One axle joins the two driven wheels of a small robot vacuum and carries the gear that turns them. Measure from its middle.

It runs in plastic half-bores of 3.2 mm, whose walls lie between about 8 and 9.8 mm on each side. The wheel hubs have 2.14 mm bores, 7.6 mm long, and their inner faces must stop 10 mm out. The mitre gear has a 2.94 mm bore and must sit from 3.6 to 7.8 mm on one side, held against the push of its teeth toward the wheel and located toward the middle. Its mate's shaft ends 2.8 mm above the axle's centre line. All three are pushed on by hand press. Each wheel carries about 1.25 N, and a jammed wheel can see 130 mN·m. We make no metal pieces ourselves, and need 100,000 a year.

The bores set a 3 mm middle and 2.2 mm ends. The step between them, 10 mm from the centre on each side, is the stop for the wheels. The overall length is 35.2 mm, flush with the outer ends of the hubs.

For the gear a collar is upset on the shaft, 4.6 mm across and 0.8 mm wide, with its face at 3.6 mm. The gear is pressed against it, so no one has to measure. Knurls under the gear and both wheels carry the torque, and the gear's press fit holds it against the push of its teeth. The smaller ends let the gear pass the wheel's knurl untouched, and the bearing lengths stay plain.

With 130 mN·m on one wheel, the 2.2 mm end sees 16 x 130/(π x 2.2³) = 62 MPa in shear, which low-carbon steel takes easily. At this volume, cold heading by an outside supplier forms collar and steps with hardly any waste; turning would cut most of the 4.6 mm bar away.

CAD program (CadQuery, mm):

```python
"""Drive axle. About z, with the origin in its middle. Its knurls, under the gear and both wheels, are drawn plain."""

import cadquery as cq

LEAD = 0.3  # lead-in chamfer
TRACK = 27.6
SHAFT_D = 3
STUB_D, STOP_D, STOP_T = 2.2, 4.6, 0.8  # the stepped ends, and the collar that stops the mitre gear
DRIVE_HUB_L = 7.6  # the hubs meet the walls of the half-bores before the mitre gears bottom
AXLE_L = TRACK + DRIVE_HUB_L
MITRE_FRONT = 3.6


def shaft_profile(start, *steps):
    """(radius, height) points of a shaft that rises from start by steps of (diameter, height of its end); both ends are chamfered."""
    side = [(d / 2, z) for (d, end), low in zip(steps, [start] + [end for _, end in steps]) for z in (low, end)]
    (r0, z0), (r1, z1) = side[0], side[-1]
    return [(0, z0), (r0 - LEAD, z0), (r0, z0 + LEAD), *side[1:-1], (r1, z1 - LEAD), (r1 - LEAD, z1), (0, z1)]


DRIVE_AXLE = shaft_profile(-AXLE_L / 2, (STUB_D, DRIVE_HUB_L - AXLE_L / 2), (SHAFT_D, MITRE_FRONT - STOP_T), (STOP_D, MITRE_FRONT),
                           (SHAFT_D, AXLE_L / 2 - DRIVE_HUB_L), (STUB_D, AXLE_L / 2))

result = cq.Workplane("XZ").polyline(DRIVE_AXLE).close().revolve(360, (0, 0), (0, 1))
```
